The acetal drive wheel of a robotic pool cleaner turns at 48 rpm on a fixed 8 mm pin, and a part is needed that keeps it there against light side thrust, wet and with some sand about; 40,000 a year. Taking the pin's outer end as datum, the wheel's flat face lies 0.2 mm inboard, the pin has an M5 thread for a pan-head screw 10 mm long (head 9.5 mm across, 3.7 mm high), and a surrounding panel leaves a 27.4 mm opening from 5.8 mm outward. The part also receives a snap-in plug over the screw: 14 mm across, standing 2 mm out from the datum, with two opposite beads 4.6 mm wide and 14.7 mm across whose upper edges lie at 3.4 mm.

A washer would hold the wheel, but here the part must also take a plug and fill the panel's opening. It becomes a cup 26 mm across and 7 mm deep, moulded in unfilled PBT. Acetal would mould as well, but the wheel is acetal too, and that pair wears fast without grease. PBT runs well on acetal, without glass fibre it doesn't scour the wheel, and pool water is too cool to harm it.

- The 2 mm floor is clamped on the pin's end, so the wheel keeps its 0.2 mm of play as long as the screw doesn't crush the floor. Inside its chamfer the pin's end bears on a ring of 5.4 to 7.2 mm, about 18 mm². The 3.5 N m usual for a stainless M5 would give some 3500 N and 200 MPa there, far too much for the plastic; 0.5 N m gives 500 N and 28 MPa, about half of PBT's yield stress. The screw is tightened to 0.5 N m and held by threadlocker.
- The floor and the outer rim both face the wheel and take its thrust.
- A groove cored from the wheel's side keeps the walls near 2 mm; a solid ring there would sink.
- The 14 mm recess holds the screw head with the plug round it.
- Two windows 5.4 mm wide run up through the floor and end in ledges at 3.45 mm, just above the beads. Blades of the core form them from below, so the snap needs no slides.

The model, in FreeCAD:

```python
"""Wheel retainer, of unfilled PBT because it rubs on an acetal wheel. z runs outward along the pin, whose outer end, the brief's datum, lies at z = 174.2 (PIN_END)."""

import math
import FreeCAD as App
import Part
from FreeCAD import Vector

DRAFT = 1
RETAINER_R = 13
PIN_END = 174.2
ENDS = (180, 0)
AXIS = Vector(0, 0, 1)


def rect(x0, x1, y0, y1, z):
    return Part.makePolygon([Vector(x0, y0, z), Vector(x1, y0, z), Vector(x1, y1, z), Vector(x0, y1, z), Vector(x0, y0, z)])


def drafted(x0, x1, y0, y1, root, tip):
    """A prism that has the outline at its root and narrows toward its tip."""
    by = abs(tip - root) * math.tan(math.radians(DRAFT))
    return Part.makeLoft([rect(x0, x1, y0, y1, root), rect(x0 + by, x1 - by, y0 + by, y1 - by, tip)], True, True)


def spun(wire):
    return Part.Face(wire).revolve(Vector(0, 0, 0), AXIS, 360)


def plug_windows():
    """Two grooves come up through the retainer's floor and end in ledges for the plug's beads."""
    # The section is drawn on the y axis, so that the ring's seam lies clear of the windows
    corners = [(5.8, PIN_END - 1), (7.46, PIN_END - 1), (7.4, PIN_END + 3.45), (5.86, PIN_END + 3.45), (5.8, PIN_END - 1)]
    ring = spun(Part.makePolygon([Vector(0, r, z) for r, z in corners]))
    window = ring.common(drafted(0, 10, -2.7, 2.7, PIN_END - 1, PIN_END + 4))
    return [window.rotated(Vector(0, 0, 0), AXIS, end) for end in ENDS]


seat, face = PIN_END, PIN_END + 7

# The outer rim is rounded by 0.8
rim_r = 0.8
rim = Vector(RETAINER_R - 0.15, 0, face)
up = (rim - Vector(RETAINER_R, 0, seat)).normalize()
inward = Vector(-1, 0, 0)
half = up.getAngle(inward) / 2
reach = rim_r * math.tan(half)
arc_start = rim - up * reach
arc_middle = rim + (inward - up).normalize() * (rim_r / math.cos(half) - rim_r)
arc_end = rim + inward * reach

corners = [(7.08, face), (7, seat + 2), (2.7, seat + 2), (2.7, seat), (9, seat), (9.1, face - 2), (RETAINER_R - 2, face - 2), (RETAINER_R - 1.9, seat), (RETAINER_R, seat)]
outline = Part.makePolygon([arc_end] + [Vector(r, 0, z) for r, z in corners] + [arc_start])
rounding = Part.Arc(arc_start, arc_middle, arc_end).toShape()

retainer = spun(Part.Wire(outline.Edges + [rounding]))
for window in plug_windows():
    retainer = retainer.cut(window)

result = retainer
Part.show(result)
```
